We need the base of an 8 kg, 230 V benchtop centrifuge. It carries everything else and takes the mains earth. Datum: the bench under the rotor's axis; x right, y rearward, z up.

- Four feet, 12 mm high: (±100, -158), (±112, 118).
- Motor buffers, M4 studs: radius 44, at 30, 150 and 270 degrees.
- Guard legs, M4: radius 95, at 25, 155, 205 and 335 degrees. A pull on the lid lifts each front leg with 63 N.
- Main board 124 x 110 at (-20, -133), on M3 standoffs 114 x 100 apart; warm supply 99 x 82 at (-20, 95), M3 screws 74 x 62 apart.
- Release cord of the lid's lock: its plug snaps into an 8 mm hole at (74, -142).
- Rear, leaning 4 degrees forward: inlet body 47 x 27 at (44, 142, 53); drain spouts 24 wide at x ±100, z 150.
- Hinge axes: x ±100, y 120, z 186. Their 34 mm arms must stop at 80 degrees. Their brackets take two M4 screws each, 8 mm either side of x ±100 and 24 mm down the wall from the axis.
- Case screws, M4, at the case's inner faces: (±121, -98, 23), (±131, 86, 23), (±132, 122, 114). The sides spread 3.1 degrees.

Cooling air enters under the motor. 2,000 a year.

Floor and rear wall are one bent piece, so hinges, guard and inlet keep their places and share one earth. It is 2 mm galvanised steel, laser-cut and bent, which needs no press tools at 2,000 a year. Nothing is welded to it, so the sheet's own zinc can stay.

The floor's sides turn up about 20 mm and the wall's sides turn forward about 23 mm. These flanges follow the case's spread, so its screws meet clinched M4 nuts squarely. Feet and guard legs get clinched nuts too.

Seven slots of 56 x 4 mm under the motor let in air through about 1,540 mm². Nine slots of 30 x 3 mm in the wall vent the supply.

At each hinge the wall has a notch 36 mm wide, which gives the 34 mm arm 1 mm a side. The wall is left standing below it, and there the arms come to rest at 80 degrees. The spouts' openings, 27 x 8 mm, leave 1.5 mm at each end.

The model, in CadQuery:

```python
"""Chassis."""

import math
import cadquery as cq

WALL = 3
HEM = 9
SHOULDER = 192.5
DECK = 200
RIDGE = 226
HALF, HALF_Y = 119, -151  # half the width at the lid's front corners
TAPER, DRAFT = 3.1, 0.5  # the sides spread to the rear and downward
BACK_Y, BACK_LEAN = 145, 4
SIDE_SCREWS = [(-98, 23), (86, 23), (122, 114)]  # y, z
FLOOR, SHEET = 12, 2  # sheet is bent at a radius of one thickness
CLINCH_HOLE = 5.4
FEET = [(-100, -158), (100, -158), (-112, 118), (112, 118)]
HINGE_X = 100
HINGE_Y = 120
HINGE_Z = 186
ARM_W = 34
STOP_RISE = 2
BRACKET_SCREWS = [(-8, -24), (8, -24)]
TROUGH_Z = 150
SPOUT_W = 24
SPOUT_L = 3
SUPPLY_AT, SUPPLY_HOLES = (-20, 95), (74, 62)
INLET_X, INLET_Z = 44, 53  # the mains parts lie between the hinges, under closed deck
EARTH_STUDS = [(112, 82), (90, 68)]
FLOOR_TIES = [(78, 2), (60, -66)]
MAINS_TIE = (64, 98)
BOARD_AT = (-20, -133)
BOARD_HOLES = (114, 100)
BUFFER_R = 44
LEG_ANGLES = (25, 155, 205, 335)
LEG_SCREW_R = 95
LOCK_Y = -142
CORD_X = 74


def sin(degrees): return math.sin(math.radians(degrees))


def cos(degrees): return math.cos(math.radians(degrees))


def tan(degrees): return math.tan(math.radians(degrees))


def half_width(y, z): return HALF + (y - HALF_Y) * tan(TAPER) + (RIDGE - z) * tan(DRAFT)


def back(z): return BACK_Y - (z - HEM) * tan(BACK_LEAN)


BUFFERS = [(BUFFER_R * cos(a), BUFFER_R * sin(a)) for a in (30, 150, 270)]
LEG_SEATS = [(LEG_SCREW_R * cos(a), LEG_SCREW_R * sin(a)) for a in LEG_ANGLES]


def grid(at, pitch):
    return [(at[0] + i * pitch[0] / 2, at[1] + j * pitch[1] / 2) for i in (-1, 1) for j in (-1, 1)]


def mirrored(points):
    """The closed outline whose right half is given."""
    return [*points, *[(-x, y) for x, y in points[::-1]]]


def bend(sheet, a, b, angle):
    """A bend on the edge a to b of a sheet whose metal lies left of it, and the plane of the flange beyond."""
    a, b = sheet.toWorldCoords(a), sheet.toWorldCoords(b)
    place = cq.Location(cq.Plane((a + b) * 0.5, a - b, sheet.zDir))
    centre = 2 * SHEET
    corner = (
        cq.Workplane("XZ")
        .rect((a - b).Length, SHEET, centered=(True, False))
        .revolve(angle, (0, centre, 0), (1, centre, 0))
    )
    turn = (
        cq.Location(cq.Vector(0, 0, centre))
        * cq.Location(cq.Vector(0, 0, 0), cq.Vector(1, 0, 0), angle)
        * cq.Location(cq.Vector(0, 0, -centre))
    )
    return corner.val().moved(place), cq.Plane(place * turn)


def edge(y, z, angle):  # where a bend starts, for its flange to lie on the housing's side
    return half_width(y, z) - WALL - 0.05 - 2 * SHEET * tan(angle / 2)


floor = cq.Plane.named("XY", (0, 0, FLOOR))
upright, side, cheek = 90 + BACK_LEAN, 90 + DRAFT, 90 + TAPER
rear = back(FLOOR) - 2 * SHEET * tan(upright / 2)
rim = [(edge(y, FLOOR, side), y) for y in (-106, 100, rear)]
right = [(99, -197), (111, -182), (114.5, -160), *rim]
rear_corner, wall = bend(floor, rim[2], (-rim[2][0], rear), upright)
foot = wall.origin.z


def on_wall(y, z):  # height along the leaning wall
    return wall.toLocalCoords(cq.Vector(0, y, z)).y


up = [(edge(back(z), z, cheek), (z - foot) / cos(BACK_LEAN)) for z in (foot + 6, SHOULDER - WALL - 1)]
top = (DECK - WALL - 0.3 - foot) / cos(BACK_LEAN)
hinge = on_wall(HINGE_Y, HINGE_Z)
notch, near, far = hinge + STOP_RISE, HINGE_X - ARM_W / 2 - 1, HINGE_X + ARM_W / 2 + 1
upward = [(rim[2][0], 0), *up, (far + 6, up[1][1]), (far + 6, top), (far, top), (far, notch), (near, notch), (near, top)]

floor_sheet = (
    cq.Workplane(floor)
    .polyline(mirrored(right)).close()
    .pushPoints(FEET + LEG_SEATS).circle(CLINCH_HOLE / 2)
    .pushPoints(BUFFERS).circle(4.4 / 2)
    .pushPoints(EARTH_STUDS).circle(4 / 2)
    .pushPoints([(CORD_X, LOCK_Y)]).circle(8 / 2)
    .pushPoints(grid(SUPPLY_AT, SUPPLY_HOLES)).circle(3.4 / 2)
    .pushPoints(grid(BOARD_AT, BOARD_HOLES)).circle(4.2 / 2)
    .pushPoints([(x + dx, y) for x, y in FLOOR_TIES for dx in (-4, 4)]).slot2D(7, 3, 90)
    .pushPoints([(MAINS_TIE[0], MAINS_TIE[1] + dy) for dy in (-4, 4)]).slot2D(7, 3)
    .pushPoints([(9 * i, 0) for i in range(-3, 4)]).slot2D(56, 4, 90)  # air inlet under the motor
    .extrude(SHEET)
)

spout = on_wall(back(TROUGH_Z) + SPOUT_L, TROUGH_Z)
windows = (
    cq.Workplane(wall)
    .pushPoints([(INLET_X, on_wall(back(INLET_Z), INLET_Z))]).rect(47.5, 27.5)  # IEC 60320 C14 inlet with switch
    .pushPoints([(-HINGE_X, spout), (HINGE_X, spout)]).rect(SPOUT_W + 3, 8)
    .extrude(SHEET)
    .edges(cq.selectors.ParallelDirSelector(wall.zDir)).fillet(1)
)
wall_sheet = (
    cq.Workplane(wall)
    .polyline(mirrored(upward)).close()
    .pushPoints([(x + dx, hinge + dy) for x in (-HINGE_X, HINGE_X) for dx, dy in BRACKET_SCREWS]).circle(2.25)
    .pushPoints([(SUPPLY_AT[0] - 8 + 9 * i, 38) for i in range(-4, 5)]).slot2D(30, 3, 90)  # vents behind the supply
    .extrude(SHEET)
    .cut(windows)
)

chassis = floor_sheet.union(rear_corner).union(wall_sheet)
for s in (-1, 1):
    for sheet, ends, angle, height in ((floor, rim[:2], side, 16), (wall, up, cheek, 19)):
        corner, flange = bend(sheet, *[(s * x, y) for x, y in ends][::s], angle)
        lip = cq.Workplane(flange).rect(math.dist(*ends), height, centered=(True, False)).extrude(SHEET)
        chassis = chassis.union(corner).union(lip)

for s in (-1, 1):
    for y, z in SIDE_SCREWS:
        seat, inward = cq.Vector(s * half_width(y, z), y, z), cq.Vector(-s, tan(TAPER), -tan(DRAFT))
        chassis = chassis.cut(cq.Workplane(obj=cq.Solid.makeCylinder(CLINCH_HOLE / 2, 8, seat, inward)))

result = chassis
```
